Rubber tracks on a small robot are driven by a 10 mm thick toothed disc in the middle of each sprocket. The disc alone is too narrow to carry the track, so it needs a support ring on its side.

- Tooth tips lie at 132 mm radius; the ring must carry the track level with them.
- The narrowest track is 60 mm wide, centred on the disc, and wants support to its edge.
- Five M5 screws on a 224 mm circle pass through the disc and the rings on both its sides.
- The ring is fitted after the disc is on its axle, and must pass over an 88 mm flange.
- One sprocket may carry 850 N, shared by two rings.
- It works in mud, water and grit.
- 360 a year.

A ring with a flat web and a cylindrical flange can be turned from solid, but nearly all the metal would end as chips. Spinning it from 2.5 mm 5052 sheet needs only a plain mandrel, which 360 a year easily justify. This alloy forms well and stands wet use once anodised.

The flange has an outside radius of 132 mm, level with the teeth, and is 25 mm wide. With half the disc's thickness that reaches 30 mm from the middle, the edge of the 60 mm track. The bend has a 2.5 mm inside radius.

The bore is 206 mm. It passes the 88 mm axle flange with ease and leaves 9 mm from the screw circle to the edge. The five holes are drilled 5.1 mm, close on the M5 screws, so the screws also centre the ring on the disc.

The part in CadQuery (millimetres):

```python
"""Sprocket rim."""

import cadquery as cq

AXLE_Z = 150
CARCASS = 8
GROUSER_H = 10
SPROCKET_R = AXLE_Z - GROUSER_H - CARCASS
RIM_T = 2.5
RIM_W = 25
RIM_BORE = 206
RIM_PCD = 224
SPOKES = 5

BEND_R = 2 * RIM_T  # the inside radius is one thickness

# passes over the axle's flanges, so that a track slides on from the side
rim = (
    cq.Workplane("XZ")
    .moveTo(RIM_BORE / 2, 0)
    .lineTo(SPROCKET_R - BEND_R, 0)
    .tangentArcPoint((SPROCKET_R, BEND_R), relative=False)
    .lineTo(SPROCKET_R, RIM_W)
    .lineTo(SPROCKET_R - RIM_T, RIM_W)
    .lineTo(SPROCKET_R - RIM_T, BEND_R)
    .tangentArcPoint((SPROCKET_R - BEND_R, RIM_T), relative=False)
    .lineTo(RIM_BORE / 2, RIM_T)
    .close()
    .revolve(360, (0, 0, 0), (0, 1, 0))
)

holes = (
    cq.Workplane("XY")
    .polarArray(RIM_PCD / 2, 0, 360, SPOKES)
    .circle(5.1 / 2)
    .extrude(RIM_T)
)

result = rim.cut(holes)
```
